A ground stainless stem, 14.98 mm in diameter, carries the moving electrode of a capacitor. Your part keeps it on axis. Zero is the shoulder in the end plate on which your part rests; up is towards the drive.

Below zero the copper plate has a 19.00 mm bore, 6.5 mm long. Above zero there is a 23 mm bore, and the drive housing, bored 19.00 mm, comes down to 2.5 mm and clamps. The electrode's carrier rises to 37.2 mm below zero. Its rims hang down to 78.4 mm below zero and may shift sideways by 0.04 mm at most, in any attitude.

The stem travels 17.25 mm. Its nut, 18.5 mm across, must be stopped at 12.5 mm above zero. A 3 × 3 × 8 mm key, centred 7.5 mm above zero, stops the stem from turning at up to 1.5 N·m. It runs oiled at up to 125 °C. 3,000 a year.

Little sideways shift at rims far below calls for a long guide with close play. This one fills nearly all the room, from 35.5 mm below zero to 12.5 above, 48 mm in all. With 0.02 mm of play the rims shift 0.01 + 0.02 × 43/48 = 0.03 mm.

Phosphor bronze runs well on ground stainless with oil. The part is turned, and the 15 mm bore honed. It bears only on a 10 mm land at each end; between them the bore is 15.4 mm. The press fit, 19.03 mm in the plate's 19.00, squeezes that relieved part and not the lands.

A 22.5 × 2.5 mm flange is clamped under the housing, and an 18.97 mm pilot above it centres the housing. The top end is the nut's stop. A 2.99 mm window on one side grips the key tightly, and the housing's bore keeps the key from backing out.

The model, in FreeCAD:

```python
"""Guide."""

import FreeCAD as App
import Part
from FreeCAD import Vector

SLIP, PRESS = 0.03, 0.03  # play of a slip fit and interference of a press fit
BREAK = 0.3  # broken edge
GUIDE_SEAT = 11.5
BOSS_DEPTH = 18
STEM_D = 15
GUIDE_D, GUIDE_L, GUIDE_HEAD_H, GUIDE_FLANGE_D, GUIDE_FLANGE_T = 18.5, 48, 12.5, 22.5, 2.5
PILOT_D, PILOT_L, PILOT_TAPER_L = 19, 4, 0.7  # centres the guide in the plate, and the housing on the guide
LAND_L, OIL_ROOM_D = 10, 15.4  # the guide bears at its ends, clear of its press fit
KEY_L = 8
KEY_Z = 7.5
WINDOW_W = 2.99

foot = GUIDE_HEAD_H - GUIDE_L
seat_end, pilot_end = GUIDE_SEAT - BOSS_DEPTH, GUIDE_FLANGE_T + PILOT_L

# Half section as (diameter, height): up the outside, down the bore
section = [
    (GUIDE_D - 2 * BREAK, foot),
    (GUIDE_D, foot + BREAK),
    (GUIDE_D, seat_end - PILOT_TAPER_L),
    (PILOT_D + PRESS, seat_end),
    (PILOT_D + PRESS, 0),
    (GUIDE_FLANGE_D, 0),
    (GUIDE_FLANGE_D, GUIDE_FLANGE_T),
    (PILOT_D - SLIP, GUIDE_FLANGE_T),
    (PILOT_D - SLIP, pilot_end),
    (GUIDE_D, pilot_end + PILOT_TAPER_L),
    (GUIDE_D, GUIDE_HEAD_H - BREAK),
    (GUIDE_D - 2 * BREAK, GUIDE_HEAD_H),
    (STEM_D + 2 * BREAK, GUIDE_HEAD_H),
    (STEM_D, GUIDE_HEAD_H - BREAK),
    (STEM_D, GUIDE_HEAD_H - LAND_L),
    (OIL_ROOM_D, GUIDE_HEAD_H - LAND_L),
    (OIL_ROOM_D, foot + LAND_L),
    (STEM_D, foot + LAND_L),
    (STEM_D, foot + BREAK),
    (STEM_D + 2 * BREAK, foot),
]
points = [Vector(d / 2, 0, z) for d, z in section]
profile = Part.Face(Part.makePolygon(points + points[:1]))
guide = profile.revolve(Vector(0, 0, 0), Vector(0, 0, 1), 360)

# Upright key slot through the +x wall
r = WINDOW_W / 2
low, high = KEY_Z - KEY_L / 2 + r, KEY_Z + KEY_L / 2 - r
slot = Part.Wire([
    Part.LineSegment(Vector(0, r, low), Vector(0, r, high)).toShape(),
    Part.Arc(Vector(0, r, high), Vector(0, 0, high + r), Vector(0, -r, high)).toShape(),
    Part.LineSegment(Vector(0, -r, high), Vector(0, -r, low)).toShape(),
    Part.Arc(Vector(0, -r, low), Vector(0, 0, low - r), Vector(0, r, low)).toShape(),
])
window = Part.Face(slot).extrude(Vector(GUIDE_D, 0, 0))

result = guide.cut(window)
Part.show(result)
```
